Design the piece that carries the head of a small sparring robot on its torso. Put the datum on the head's turning axis, at the face of the head servo's horn: x left, y rearward, z up.

The horn stands on your part with a 9.8 mm boss and four M2 threads on a 16 mm circle. It twists with up to 0.85 N m. In a fall the robot's 12.7 N may press sideways on the head, 49 mm up, which tips the joint with 0.62 N m.

Behind is the torso's wall: front face y 11.5, 1 mm thick, top edge z -1, with screws from the rear at x ±21, z -7. On both sides are plates with inner faces at x ±48 and M2 screws at y -11, z -6. A cover passes over at z 2. The head's leads come down in front, at about y -24. We build 400 a year.

The head's knocks should go into three neighbours, the wall and both side plates, and not into one bent edge. I use 1 mm 5052, cut and folded: a flat top with flanges turned down on every side.

Two 14 mm tabs meet the wall and one 8 mm tab meets each side plate, all with clinch nuts, since the screws come from outside. A sideways knock of 0.62 N m then becomes 0.62 / 0.096 = 6.5 N at each side tab.

Behind the horn the top runs on as a 20 mm wide tongue to y 12.5. It rests on the wall's upper edge and backs the horn's rear rim. The front edge turns down 8 mm as a stiffening lip at y -18, which leaves the leads their way in front of it.

A 10 mm hole centres the horn. Two windows of 26 x 16 mm, outboard of it, take out sheet that carries little.

The part in CadQuery (millimetres):

```python
"""Neck bridge. Takes the head's horn. Its lip and its tabs to the side plates carry a knock on the head.
Here the horn's face, the brief's z = 0, lies at z = 95; x and y are the brief's."""

import math
import cadquery as cq

SHEET = 1.0
FOLD = 2 * SHEET  # from a fold's start to the outer face of its flange; the inside radius is one thickness
CLEAR_M2 = 2.2
CLINCH_HOLE = 3.8
SERVO_W = 21
HORN_D = 20
HORN_CIRCLE = 16
PIVOT_HOLE = 10
HORN_HOLES = [(HORN_CIRCLE / 2 * x, HORN_CIRCLE / 2 * y) for x, y in ((1, 0), (0, 1), (-1, 0), (0, -1))]
TORSO_X = 48  # inner faces of the side plates
NECK_Z = 95
EYE = HORN_D / 2
WALL_Y = SERVO_W / 2 + SHEET
TAB = 8.5
NECK_SCREWS, NECK_SIDE_SCREW = [(-21, 88), (21, 88)], (-11, 89)
NECK_FRONT, NECK_LIP, NECK_TAB, NECK_SIDE_TAB, NECK_WINDOW = -18, 6, 14, 8, (15, 41, -12, 4)


def area(x0, x1, y0, y1, radius=0):
    """A piece of the top sheet, with its corners rounded if a radius is given."""
    piece = (
        cq.Workplane("XY", origin=((x0 + x1) / 2, (y0 + y1) / 2, NECK_Z - SHEET))
        .rect(abs(x1 - x0), abs(y1 - y0))
        .extrude(SHEET)
    )
    return piece.edges("|Z").fillet(radius) if radius else piece


def flange(x, y, angle, width, length, hole_z=None, radius=2):
    """A fold down from the top sheet and its flange, with its free corners rounded. The fold starts at (x, y) and
    leads away in the direction of the angle."""
    inside, c = FOLD - SHEET, math.sqrt(0.5)
    body = (
        cq.Workplane("XZ")
        .moveTo(0, 0)
        .threePointArc((FOLD * c, FOLD * c - FOLD), (FOLD, -FOLD))
        .lineTo(FOLD, -FOLD - length)
        .lineTo(inside, -FOLD - length)
        .lineTo(inside, -FOLD)
        .threePointArc((inside * c, inside * c - FOLD), (0, -SHEET))
        .close()
        .extrude(width / 2, both=True)
        .edges("|X")
        .fillet(radius)
    )
    if hole_z is not None:
        body = body.cut(
            cq.Workplane("YZ", origin=(0, 0, hole_z - NECK_Z)).circle(CLINCH_HOLE / 2).extrude(2 * FOLD)
        )
    return body.rotate((0, 0, 0), (0, 0, 1), angle).translate((x, y, NECK_Z))


front, rear = NECK_FRONT + FOLD, WALL_Y - FOLD
edge, side = TORSO_X - FOLD, [NECK_SIDE_SCREW[0] + s * NECK_SIDE_TAB / 2 for s in (-1, 1)]

bridge = (
    area(SHEET - edge, edge - SHEET, front, rear)
    .union(area(-edge, edge, *side))
    .union(area(-EYE, EYE, 0, WALL_Y + SHEET, 2))
    .faces(">Z")
    .workplane(origin=(0, 0, NECK_Z))
    .hole(PIVOT_HOLE)
    .pushPoints(HORN_HOLES)
    .hole(CLEAR_M2)
)
for s in (-1, 1):
    bridge = bridge.cut(area(s * NECK_WINDOW[0], s * NECK_WINDOW[1], *NECK_WINDOW[2:], 3))

bridge = bridge.union(flange(0, front, -90, 2 * (edge - SHEET), NECK_LIP))
for x, z in NECK_SCREWS:
    bridge = bridge.union(flange(x, rear, 90, NECK_TAB, TAB, z))
for s, angle in ((-1, 180), (1, 0)):
    bridge = bridge.union(flange(s * edge, NECK_SIDE_SCREW[0], angle, NECK_SIDE_TAB, TAB, NECK_SIDE_SCREW[1]))

result = bridge
```
